For shipping, our 355 kg robot is lifted by fork pockets that hang on eight horizontal studs at its sides. Each stud is an M16 socket-head bolt screwed into a 20 mm steel plate. Design the piece that goes over the bolt, carries the pocket and keeps it off the thread.

Measured from the plate's outer face, the pocket needs 100 mm of clear length. The bolt's head is 24 mm across. Neighbouring studs are 63 mm apart, centre to centre. Assume that only four studs share the weight, so 900 N across each, at worst right at the outer end. It travels in open trucks. We need 2,400 a year.

This is a spacer tube clamped by its bolt, so the tube takes the bending and the bolt stays in tension. Precision S235 tube needs only sawing, facing and a 0.5 mm chamfer at both ends, then paint. Both end faces are masked: 30 kN stretches the bolt and shortens the tube by only some 0.13 mm together, and paint that creeps in the joint would use that up. The plate's paint must come off under the tube too.

The length is 110, which gives the pocket 10 mm to spare. The 18 mm bore passes the M16 bolt freely. The 30 mm outside leaves 33 mm between neighbours.

The bolt's head is 6 mm smaller than the tube, so by itself it would let the pocket slide off the outer end with the robot hanging on it. I therefore put a steel washer 50 mm across and 3 mm thick under each bolt's head, eight to a robot. It is fitted after the pocket, and nothing is lifted without it. I ask the pocket's designer to keep the holes under 40 mm, so that they can't pass over the washer. An M16 x 130 bolt still has 17 mm of thread in the plate, and neighbouring washers stand 13 mm apart.

Straight on the tube, the bolt head would bear on about 169 mm², so I hold the preload to 30 kN, or 178 MPa; the washer spreads it wider. With that preload the joint at the plate opens at about 30 kN x 5.1 mm = 153 N m. The worst load makes 900 x 0.11 = 99 N m, so the tube stays seated.

The model, in CadQuery:

```python
"""Transport sleeve."""

import cadquery as cq

SLEEVE_D = 30  # wider than the bolt's head: a washer 50 x 3 under the head keeps the pocket on
SLEEVE_BORE = 18
SLEEVE_L = 110
c = 0.5

result = (
    cq.Workplane("XY")
    .circle(SLEEVE_D / 2)
    .circle(SLEEVE_BORE / 2)
    .extrude(SLEEVE_L)
    .faces("<Z or >Z")
    .edges()
    .chamfer(c)
)
```
